In this track drive the planet gears turn on pins that stand still, and the part wanted here holds those pins on a fixed iron spindle. Take the spindle's end face as datum: it is 100 mm across with a 56 mm bore, and a 1 mm shim beside it preloads the hub's bearings. Three planets, 62.5 mm over their teeth, sit 48.75 mm from the axis. With their washers and play they need 62.3 mm of length, starting 22 mm from the datum. A 45 mm sun gear is pushed in through the middle, and the surrounding ring's teeth leave a 150 mm circle. A separate disc supports the pins' outer ends and must be carried too. Each 25 mm pin end seat shares a peak of 27 kN with its partner; the total torque is 3.8 kN m, in both directions. It runs in gear oil. Quantity: 150 machines a year, two in each.

The torque reverses, so nothing may shift in its clearances. I turn the carrier as a cup from heat-treated 42CrMo4 bar, 146 mm across, which stays 2 mm inside the ring's teeth.

Three 66 mm windows clear each planet by 1.75 mm a side. What remains of the wall is three posts, one piece with the 22 mm floor, and they carry the outer disc. The 48 mm bore lets the sun pass.

Six 10 mm dowels at 39 mm radius take the torque: 3,815 / (6 x 0.039) = 16.3 kN each, or 208 MPa in shear. Two would see over 600. Three M12 screws only clamp. Each post has one dowel and two M8 threads for the disc.

Six tight dowels won't reliably enter two patterns drilled apart. So the holes are reamed with carrier and spindle screwed together, and the pin seats in line through the disc. The floor's rim clamps the shim.

The part in OpenSCAD (millimetres):

```openscad
/* Planet carrier. It stands still on the spindle, takes the reaction through six dowels and closes the hub bearings over the shim. Its three posts carry the cheek, the disc at the pins' outer ends.
The spindle's end face lies at z = 42. From there z points to the planets, and x points up. */

$fn = 96;
eps = 0.01;

MODULE = 2.5;
SUN_TEETH = 16;
PLANET_TEETH = 23;
PLANETS = 3;
PLANET_R = MODULE * (SUN_TEETH + PLANET_TEETH) / 2;
PLANET_FIRST = 60;  // no planet stands at the top, so all pins lie under the oil
TAPER_BORE = 100;
TAPER_ENDS = [-26, 42];
SHIM = [100.1, 120, 1];
CARRIER_PLATE_D = 146;
CARRIER_PLATE_T = 22;
CARRIER_PLATE_BORE = 48;
CARRIER_FIX_R = 39;
DOWEL_D = 10;
DOWEL_L = 40;
DOWEL_TURN = 35;
CAGE_BORE = 102;
CAGE_WINDOW = 66;
CHEEK_T = 12;
CHEEK_SCREW_TURN = 15;
GEAR_FACE = TAPER_ENDS[1] + CARRIER_PLATE_T;
PLANET_W = 60;
THRUST_T = 1;
PIN_SEAT_D = 25;
PLANET_FLOAT = 0.3;
PIN_FREE = PLANET_W + 2 * THRUST_T + PLANET_FLOAT;
CHEEK_FACE = GEAR_FACE + PIN_FREE;
CLEARANCE_M12 = 13.5;
COARSE_M8 = 1.25;
TAP_DRILL_M8 = 6.8;

PLANET_TURNS = [for (k = [0 : PLANETS - 1]) PLANET_FIRST + k * 360 / PLANETS];
POST_TURNS = [for (turn = PLANET_TURNS) turn - 180 / PLANETS];
DOWEL_TURNS = [for (way = [1, -1], turn = PLANET_TURNS) turn + way * DOWEL_TURN];
DOWEL_TIGHT = DOWEL_D - 0.03;
DOWEL_DRILL = DOWEL_D - 0.2;
SHIM_BOSS_D = TAPER_BORE - 0.2;
SHIM_FACE = TAPER_ENDS[1] + SHIM[2];
PLANET_CARRIER = [
    [CARRIER_PLATE_BORE, TAPER_ENDS[1]],
    [SHIM_BOSS_D, TAPER_ENDS[1]],
    [SHIM_BOSS_D, SHIM_FACE],
    [SHIM[1], SHIM_FACE],
    [CARRIER_PLATE_D, SHIM_FACE + 3],
    [CARRIER_PLATE_D, CHEEK_FACE],
    [CAGE_BORE, CHEEK_FACE],
    [CAGE_BORE, GEAR_FACE],
    [CARRIER_PLATE_BORE, GEAR_FACE]
];
POST_CIRCLE = (CAGE_BORE + CARRIER_PLATE_D) / 2;
POST_DOWEL_DEEP = DOWEL_L - CHEEK_T + 1;
CHEEK_SCREW_TURNS = [for (way = [-1, 1], turn = POST_TURNS) turn + way * CHEEK_SCREW_TURN];
CHEEK_TAP_DEEP = 16;

module polar(r, turns) {
    for (turn = turns)
        rotate([0, 0, turn]) translate([r, 0, 0]) children();
}

// The outline gives diameters and heights.
module revolved(outline) {
    rotate_extrude() polygon([for (p = outline) [p[0] / 2, p[1]]]);
}

// The room of a tapped or reamed blind hole, from z = 0 downward.
module blind_hole(d, deep, core, drilled) {
    revolved([[0, eps], [d, eps], [d, -deep], [core, -deep], [core, -drilled], [0, -drilled - 0.3 * core]]);
}

// The tap drill's full diameter goes three pitches deeper than the thread.
module blind_thread(d, deep, core, pitch) {
    blind_hole(d, deep, core, deep + 3 * pitch);
}

// The room of a 45 degree chamfer at the mouth of a hole, for a face at z = 0 that looks up.
module lead_in(d, size = 0.5) {
    translate([0, 0, -size - eps])
        cylinder(h = size + 2 * eps, r1 = d / 2 - eps, r2 = d / 2 + size + eps);
}

module through_hole(d) {
    translate([0, 0, TAPER_ENDS[1] - 1])
        cylinder(h = CHEEK_FACE - TAPER_ENDS[1] + 2, d = d);
}

difference() {
    revolved(PLANET_CARRIER, $fn = 288);

    // windows for the planets, which leave the three posts
    polar(0, PLANET_TURNS)
        translate([0, -CAGE_WINDOW / 2, GEAR_FACE])
            cube([CARRIER_PLATE_D, CAGE_WINDOW, PIN_FREE + 1]);

    // pin seats, dowels and fixing screws
    polar(PLANET_R, PLANET_TURNS) through_hole(PIN_SEAT_D);
    polar(CARRIER_FIX_R, DOWEL_TURNS) through_hole(DOWEL_D);
    polar(CARRIER_FIX_R, POST_TURNS) through_hole(CLEARANCE_M12);
    translate([0, 0, GEAR_FACE])
        polar(PLANET_R, PLANET_TURNS) lead_in(PIN_SEAT_D);

    // screws and dowels of the cheek, in the posts' ends
    translate([0, 0, CHEEK_FACE]) {
        polar(POST_CIRCLE / 2, CHEEK_SCREW_TURNS)
            blind_thread(8, CHEEK_TAP_DEEP, TAP_DRILL_M8, COARSE_M8);
        polar(POST_CIRCLE / 2, POST_TURNS)
            blind_hole(DOWEL_TIGHT, POST_DOWEL_DEEP + 1, DOWEL_DRILL, POST_DOWEL_DEEP + 3);
    }
}
```
